This is the vessel of a stovetop pressure cooker. Heights are from the hob, radii from the pot's axis.

- Holds at least 12 litres to the brim, at 100 kPa and 125 °C.
- The lid's sealing rib, 3.6 mm wide, presses down with 2 kN on a circle of radius 131 at height 174. The lid's skirt passes outside the rim with a bore radius of 134.6.
- Two steel ears, on opposite sides, lie against the wall from height 99 upward. Their inner faces are curved to radius 165. Each is held by three 6 mm rivets at height 112, 6° apart, with 10.5 mm heads, and pulls upward with 3.3 kN.
- Stands steadily on a flat glass hob, also under pressure.
- Touches salty and acid food.
- 30,000 a year.

Pressure hardly loads the wall: 0.1 × 165/3.42 = 5 MPa. The rivets matter more, at 1,100/(6 × 3.42) = 54 MPa in bearing. I use aluminium 3003-H14, 3.42 mm thick, which also spreads the heat.

The belly is a true cylinder from about height 93 to 120, so the rivet heads sit on a straight wall. Below it the side tapers to the base through a 30 mm corner radius. Above it a 25° shoulder leads to a neck of 125.5 mm outside radius. The mouth then flares to radius 134, which leaves a flat from 129.5 to 134 for the sealing rib and clears the lid's skirt. Capacity comes to 12.1 litres.

The base is hollow by 1.4 mm, about the bulge I expect under steam, so that the pot keeps standing on its outer ring.

It is drawn to a cup, then necked and flared on a split mandrel. The six 6.2 mm rivet holes are drilled last, so that forming cannot stretch them.

The model, in OpenSCAD:

```openscad
// Pot.

$fn = 180;
SAG = 0.03;  // of the facets along the profile's arcs
eps = 0.01;

POT_R = 165;
POT_T = 3.42;
RIM = 174;  // height of the sealing rim
// taper to the hob face
BASE_R = 143;
BASE_FILLET = 30;
BELLY_Z = 78;
BELLY_FILLET = 110;
// height and slope
SHOULDER_Z = RIM - 33;
SHOULDER_FILLET = 32;
SHOULDER_SLOPE = 25;
// the base is hollow by as much as the steam bulges it
DISH = 1.4;
DISH_R = [35, 105];
DISH_FILLET = 600;
// neck and flared rim
NECK_R = 125.5;
NECK_FILLET = 6;
RIM_R = 134;
RIM_FILLET = 4;
RIVET_HOLE = 6.2;
RIVET_Z = RIM - 62;
RIVET_ANGLES = [-6, 0, 6];

function xy(row) = [row[0], row[1]];
function way(from, to) = let (d = xy(to) - xy(from)) d / norm(d);
function left(v) = [-v[1], v[0]];
function reversed(rows) = [for (i = [len(rows) - 1 : -1 : 0]) rows[i]];

// The points of the arc that rounds a corner (u, v, radius).
function rounded(before, row, after) =
    let (
        a = way(before, row),
        b = way(row, after),
        r = row[2],
        turn = atan2(cross(a, b), a * b),
        side = sign(turn),
        start = xy(row) - a * r * tan(abs(turn) / 2),
        centre = start + left(a) * side * r,
        heading = atan2(a[1], a[0]),
        steps = ceil(abs(turn) / (2 * acos(1 - SAG / r)))
    )
    [for (i = [0 : steps])
        let (h = heading + turn * i / steps)
        centre + side * r * [sin(h), -cos(h)]];

// A closed profile through the corners (u, v) or (u, v, radius), from a sharp first corner.
function outline(rows) =
    let (n = len(rows))
    [for (i = [0 : n - 1])
        each (len(rows[i]) == 2
            ? [rows[i]]
            : rounded(rows[i - 1], rows[i], rows[(i + 1) % n]))];

// The other skin of a sheet: the same run of corners, moved to its left.
function shifted(rows, by) =
    let (
        n = len(rows),
        ways = [for (i = [0 : n - 2]) way(rows[i], rows[i + 1])]
    )
    [for (i = [0 : n - 1])
        let (
            a = ways[max(i - 1, 0)],
            b = ways[min(i, n - 2)],
            point = xy(rows[i]) + left(a + b) * by / (1 + a * b)
        )
        len(rows[i]) == 2
            ? point
            : [point[0], point[1], rows[i][2] - by * sign(cross(a, b))]];

// A solid of revolution from its half section (r, z).
module turned(rows) {
    rotate_extrude()
        polygon(outline(rows));
}

NECK_Z = SHOULDER_Z + (POT_R - NECK_R) * tan(SHOULDER_SLOPE);
POT_SKIN = [
    [0, DISH],
    [DISH_R[0], DISH, DISH_FILLET],
    [DISH_R[1], 0, DISH_FILLET],
    [BASE_R, 0, BASE_FILLET],
    [POT_R, BELLY_Z, BELLY_FILLET],
    [POT_R, SHOULDER_Z, SHOULDER_FILLET],
    [NECK_R, NECK_Z, NECK_FILLET],
    [NECK_R, RIM - POT_T, RIM_FILLET],
    [RIM_R, RIM - POT_T]
];

module rivet_hole() {
    translate([POT_R + eps, 0, RIVET_Z])
        rotate([0, -90, 0])
            cylinder(d = RIVET_HOLE, h = 2 * POT_T + eps, $fn = 96);
}

module pot() {
    difference() {
        turned(concat(POT_SKIN, reversed(shifted(POT_SKIN, POT_T))));
        for (side = [0, 180], angle = RIVET_ANGLES)
            rotate([0, 0, side + angle])
                rivet_hole();
    }
}

pot();
```
